Inside a servo motor, something must keep the front bearing and the brake's hub the right distance apart on the shaft. Distances run rearward from the motor's mounting face.
- The bearing's inner ring, 15 mm bore and 20.4 mm outside, ends at 13 mm.
- The hub, 15.5 mm bore and at least 22 mm outside at its front, starts at 33.8 mm.
- The shaft between them is 15.006 mm.
- The part turns with the shaft at 1500 rpm, inside a fixed brake magnet with a 19 mm bore.
- It carries 40 N of bearing preload all the time, and up to 1 kN once, when the bearing is pressed home against it.
- Indoors, dry. 10,000 a year.

The brake magnet leaves little height: from a 15 mm shaft to a 19 mm bore. A plain sleeve fits, 18.2 mm outside, with 0.4 mm clear of the magnet all round.

Its bore is 15.1 mm, so it slides on by hand and only its end faces do any work. Its length is 33.8 − 13 = 20.8 mm.

With 0.3 mm chamfers, each end face still has about 50 mm², so 1 kN presses at 20 MPa. That is low for any steel, so I pick the one that cuts fastest, 11SMnPb30, turned and parted off from bar. Steel also grows with the shaft, so the distance between bearing and hub doesn't shift with heat.

The model, in CadQuery:

```python
"""Bearing spacer. Its front end is at z = 0, which is 13 mm behind the motor's mounting face; z runs rearward."""

import cadquery as cq

FRONT_BEARING, FRONT_BEARING_Z = (15, 32, 9, 20.4), 4
FRONT_BEARING_END = FRONT_BEARING_Z + FRONT_BEARING[2]
BRAKE_HUB_Z = 33.8
SPACER_D = 18.2


def plain_ring(bore, outside, length, edge):
    return (
        cq.Workplane("XY")
        .circle(outside / 2)
        .circle(bore / 2)
        .extrude(length)
        .faces("|Z")
        .edges()
        .chamfer(edge)
    )


BEARING_SPACER = (FRONT_BEARING[0] + 0.1, SPACER_D, BRAKE_HUB_Z - FRONT_BEARING_END, 0.3)

result = plain_ring(*BEARING_SPACER)
```
